- Flexible band that joins the stiff pads under a ring finger and carries a cable to the fingertip.
- Datum: the front end of the first pad, on the band's outer face.
- First pad: 17.5 long, behind the datum. The link under it has a foot that bears on the band from 10.5 to 4.2 behind, with a 3.2 spigot 6.0 behind and a 1.6 peg 9.4 behind.
- Bends: up to 80 degrees at 0.6 ahead, and up to 60 at 19.3 ahead.
- Middle pad: from 1.2 to 18.7 ahead. Fingertip shell: from 19.9 ahead, with room for 25 of the band. All pads have a channel 9.3 wide, whose floor lies 2.3 from the band's outer face; their backs are round, so its sides are only 0.5 high.
- The shell's touch element, centred 20.3 beyond the second bend, must rest on a straight finger with about 0.2 N.
- Cable: 0.7 across; it must not stretch.
- Load: 20 N pull; folding either way. Sweat.
- 100 a year.

A band that bends 80 degrees and survives folding has to be rubber. Polyurethane of 90 Shore A, taken as 20 MPa, is pressed in a two-part mould at 9 x 2.3.

The middle pad's pocket is only 5 long, and the shell's starts 6 past the second bend. That frees 11.7 and 12.9 mm for bending. The band is moulded bent by 17 and 2 degrees, then post-cured on a form 34 and 19 degrees further back. A fist turns the first bend 97 degrees from there: 1.69 / 11.7 x 1.2 = 17 % strain. The recess in the outer face and the cable's groove leave the first bend 12 N mm/rad and the second 11. A straight finger holds the band as it was moulded, so each bend is turned by all that the form set it back. At the element the second gives 0.33 rad x 11 N mm/rad over 20.3 mm, and the first 0.59 rad x 12 N mm/rad over 39 mm: 0.18 N either way, which is about the 0.2 N asked for.

The pockets are undercut by 0.6, so the pads button in and do not hang on glue alone. The cable's groove is centred 1.2 from the outer face, on the layer that keeps its length. Beside the spigot a notch lets the cable out and leaves 3.7 x 2.3 mm of rubber: 2.4 MPa at 20 N.

The same pull puts 1.1 MPa on the 18 mm2 of the free lengths, which grow by 5.5 %, or 1.4 mm. A cable laid straight would be stretched with them, so it is laid with 2 mm of slack in the notch, of which 0.6 mm is left at 20 N. The notch runs on for 7 mm behind the link's foot, so the cable can run back under the pad there before it turns down to the link. Glue is kept out of groove and notch, so that the cable slides and the slack can follow the pull.

The model, in CadQuery:

```python
"""Ring spine."""

import cadquery as cq

FOOT_SPAN = (-10.5, -4.2)
FOOT_SCREW, FOOT_PEG, SPIGOT_D, PEG_D = -6, -9.4, 3.2, 1.6  # from the link's end
SPINE_W = 9
SPINE_THICK = 2.3
SPINE_EDGE = 0.4
RIM_W = 0.9
RIM_HIGH = 0.2
NEUTRAL = 1.2  # the layer that keeps its length as the spine bends
STUD_W, STUD_LONG, STUD_TOP, STUD_HEAD, STUD_BARB = 3.4, 5, 1.05, 0.6, 0.6  # pads and shells are buttoned into the spine's back, and bonded
TAIL_X, GROOVE_W, CHANNEL_W, RAMP_SPAN, NOTCH_END = -2.9, 0.8, 1, (-24, -17), -4.4
BEND_GAP, BEND_REACH = 0.6, 3.6  # from a bend to the nearer pad, and to each end of its arc
PAD_RIM = 7.1
TIP_FREE = 6
PAD, FIRST_GAP, SECOND_GAP, TIP, SPINE_ON_TIP = 17.5, 1.2, 1.2, 38.5, 25
BENDS = (17, 2)


def bend(at, angle):
    return cq.Location((0, NEUTRAL, at)) * cq.Location((0, 0, 0), (1, 0, 0), angle) * cq.Location((0, -NEUTRAL, 0))


middle_long = FIRST_GAP + PAD + SECOND_GAP - 2 * BEND_GAP  # from the first bend to the second
middle_centre = FIRST_GAP - BEND_GAP + PAD / 2  # from the first bend to the middle of the middle pad
middle_on_base = bend(BEND_GAP, BENDS[0])
tip_on_base = middle_on_base * bend(middle_long, BENDS[1])


def level(y):
    """A workplane across a strip, y toward the skin; its x is the strip's x and its y the strip's z."""
    return cq.Workplane("XZ", origin=(0, y, 0))


def layer(x0, x1, z0, z1, y0, y1):
    """A rectangle in a strip's x and z, from y0 to y1."""
    return level(y0).center((x0 + x1) / 2, (z0 + z1) / 2).rect(x1 - x0, z1 - z0).extrude(y0 - y1)


def spine_line(y, start, end):
    """A line along the spine, y behind its face: start counts from the link's end, and end from the second bend."""
    base = cq.Location()
    stations = [
        (base, start),
        (base, BEND_GAP - BEND_REACH),
        (middle_on_base, BEND_REACH),
        (middle_on_base, middle_long - BEND_REACH),
        (tip_on_base, BEND_REACH),
        (tip_on_base, end),
    ]
    a, b, c, d, e, f = ((place * cq.Location((0, y, z))).toTuple()[0][1:] for place, z in stations)
    return (
        cq.Workplane("YZ")
        .moveTo(*a)
        .lineTo(*b)
        .tangentArcPoint(c, relative=False)
        .lineTo(*d)
        .tangentArcPoint(e, relative=False)
        .lineTo(*f)
        .wire()
    )


def along_spine(section, start, end):
    return (
        cq.Workplane("XY", origin=(0, 0, start))
        .placeSketch(section)
        .sweep(spine_line(NEUTRAL, start, end), transition="transformed")
    )


def stud(z0, z1):
    """A long button with a lead-in on its head; the spine's pocket has the same shape."""
    centre = (z0 + z1) / 2
    head = (
        level(STUD_TOP)
        .center(0, centre)
        .slot2D(z1 - z0, STUD_W, 90)
        .extrude(-STUD_HEAD)
        .faces("<Y")
        .edges()
        .chamfer(STUD_HEAD / 2)
    )
    neck = (
        level(STUD_TOP + STUD_HEAD)
        .center(0, centre)
        .slot2D(z1 - z0 - 2 * STUD_BARB, STUD_W - 2 * STUD_BARB, 90)
        .extrude(STUD_TOP + STUD_HEAD - SPINE_THICK)
    )
    return head.union(neck).val()


def spine_blank():
    """The spine with its back still plain. A rim runs round its face, but for where the link's foot lies."""
    start, end, field = -PAD, BEND_GAP + SPINE_ON_TIP - SPINE_W / 2, SPINE_W / 2 - RIM_W
    section = (
        cq.Sketch()
        .push([(0, SPINE_THICK / 2)])
        .rect(SPINE_W, SPINE_THICK)
        .reset()
        .vertices("<Y")
        .fillet(SPINE_EDGE)
        .reset()
        .push([(0, RIM_HIGH / 2)])
        .rect(2 * field, RIM_HIGH, mode="s")
        .reset()
    )
    half = section.copy().push([(SPINE_W / 2, SPINE_THICK / 2)]).rect(SPINE_W, SPINE_THICK, mode="s").reset()
    round_end = cq.Workplane("XY").placeSketch(half).revolve(180, (0, 0, 0), (0, 1, 0)).val()
    notch = layer(-SPINE_W, TAIL_X + CHANNEL_W / 2, start - 1, NOTCH_END, -1, PAD_RIM).edges("|Y").fillet(0.5)
    return (
        along_spine(section, start, end)
        .union(cq.Workplane(obj=round_end.moved(tip_on_base * cq.Location((0, 0, end)))))
        .union(layer(-field, field, start, FOOT_SPAN[1], 0, RIM_HIGH))
        .cut(notch)  # the notch, where the cable lies with 2 of slack
        .cut(level(0).center(0, FOOT_SCREW).circle(SPIGOT_D / 2).extrude(-SPINE_THICK))
        .cut(level(0).center(0, FOOT_PEG).circle(PEG_D / 2).extrude(-SPINE_THICK))
    )


left, right, top = TAIL_X - GROOVE_W / 2, TAIL_X + GROOVE_W / 2, SPINE_THICK + 0.5
groove = (
    cq.Sketch()
    .segment((left, NEUTRAL), (left, top))
    .segment((right, top))
    .segment((right, NEUTRAL))
    .arc((right, NEUTRAL), (TAIL_X, NEUTRAL - GROOVE_W / 2), (left, NEUTRAL))
    .assemble()
    .reset()
)
middle_stud = stud(middle_centre - STUD_LONG / 2, middle_centre + STUD_LONG / 2)
tip_stud = stud(TIP_FREE, BEND_GAP + SPINE_ON_TIP - (SPINE_W - STUD_W) / 2)
spine = (
    spine_blank()
    .cut(along_spine(groove, NOTCH_END - 1, BEND_GAP + TIP + RAMP_SPAN[1] - 2))
    .cut(cq.Workplane(obj=middle_stud.moved(middle_on_base)))
    .cut(cq.Workplane(obj=tip_stud.moved(tip_on_base)))
)

result = spine
```
